Black strands hang round the head of a stage robot and must fly out when it spins. Each piece covers a quarter of the head; eight are needed a year.

- The head's rim is a smooth cylinder, 210 mm across. Heights are from its lower edge.
- At the rear the rim has a notch 4 mm high, which has to be hidden. A bow tie at the front comes down to 20 mm.
- The top of a switch lies 129 mm below the edge, and a hand must get in under the strands to reach it.
- Free strands at least 90 mm long, all hanging alike, with no visible break between neighbouring pieces.
- Spin: up to 78 rpm.
- People brush against it and may pull a strand.

To fly out at 78 rpm the strands must be limp. At a radius of about 130 mm the outward pull is 8.2² x 0.13 = 8.7 m/s², a little less than gravity, so stiffness would soon spoil the effect. I use soft natural rubber, 0.8 mm thick, cut into strands 1.1 mm wide and 102 long. The tips should go out some 65 mm, to be tested.

Each piece is a comb of 47 strands under a band 6.5 mm tall, which is glued to the rim. The band's top lies 4.5 mm up, high enough to cover the notch. The tips then end 25 mm above the switch.

The strands have a pitch of 3.5 mm. Each comb ends in half a gap, so the spacing carries on across the joint. The bands themselves span the full 90° and butt: a slit of even 0.3°, or 0.55 mm, would show the rim at each joint, and the rear one lies over the notch. The soft bands are eased together as they are glued. The gaps have round tops, so a pulled strand doesn't start a tear at a sharp corner.

The laser cuts it flat with no tool. A quarter is only about 165 mm long.

The part in FreeCAD (millimetres):

```python
"""Fringe. A limp comb of soft rubber, as it hangs with its band glued round the ring; the top of the band is z = 0, and it starts on +x."""

import math
import FreeCAD as App
import Part
from FreeCAD import Vector

RING_D = 210
FRINGES, STRANDS, STRAND_W, STRAND_L, FLARE = 4, 47, 1.1, 102, 2.5  # all strands hang alike
BAND_H, FRINGE_T, GLUE_GAP = 6.5, 0.8, 0.03
FRINGE_R = RING_D / 2 + GLUE_GAP
FRINGE_ARC = 360 / FRINGES  # neighbouring bands butt
STRAND_STEP = 360 / FRINGES / STRANDS


def fringe_gap(down):
    """The room between two strands, so far down from the top of the band."""
    return math.radians(STRAND_STEP) * (FRINGE_R + FRINGE_T / 2 + down * math.sin(math.radians(FLARE))) - STRAND_W


slant = App.Placement(Vector(FRINGE_R, 0, 0), App.Rotation(Vector(0, 1, 0), -FLARE))
length = BAND_H + STRAND_L
root, tip = fringe_gap(BAND_H) / 2, fringe_gap(length + 1) / 2

x = -2 * FRINGE_T
points = [
    Vector(x, -root, -BAND_H - root),
    Vector(x, -tip, -length - 1),
    Vector(x, tip, -length - 1),
    Vector(x, root, -BAND_H - root),
]
sides = Part.makePolygon(points)
arc = Part.Arc(points[-1], Vector(x, 0, -BAND_H), points[0]).toShape()
gap = Part.Face(Part.Wire(sides.Edges + [arc])).extrude(Vector(4 * FRINGE_T, 0, 0))
gap = gap.transformed(slant.toMatrix())

corners = [
    Vector(0, 0, -length),
    Vector(0, 0, 0),
    Vector(FRINGE_T, 0, 0),
    Vector(FRINGE_T, 0, -length),
]
corners = [slant.multVec(p) for p in corners]
profile = Part.Face(Part.makePolygon(corners + corners[:1]))
fringe = profile.revolve(Vector(0, 0, 0), Vector(0, 0, 1), FRINGE_ARC)
fringe = fringe.cut([gap.rotated(Vector(0, 0, 0), Vector(0, 0, 1), k * STRAND_STEP) for k in range(STRANDS + 1)])

result = fringe
Part.show(result)
```
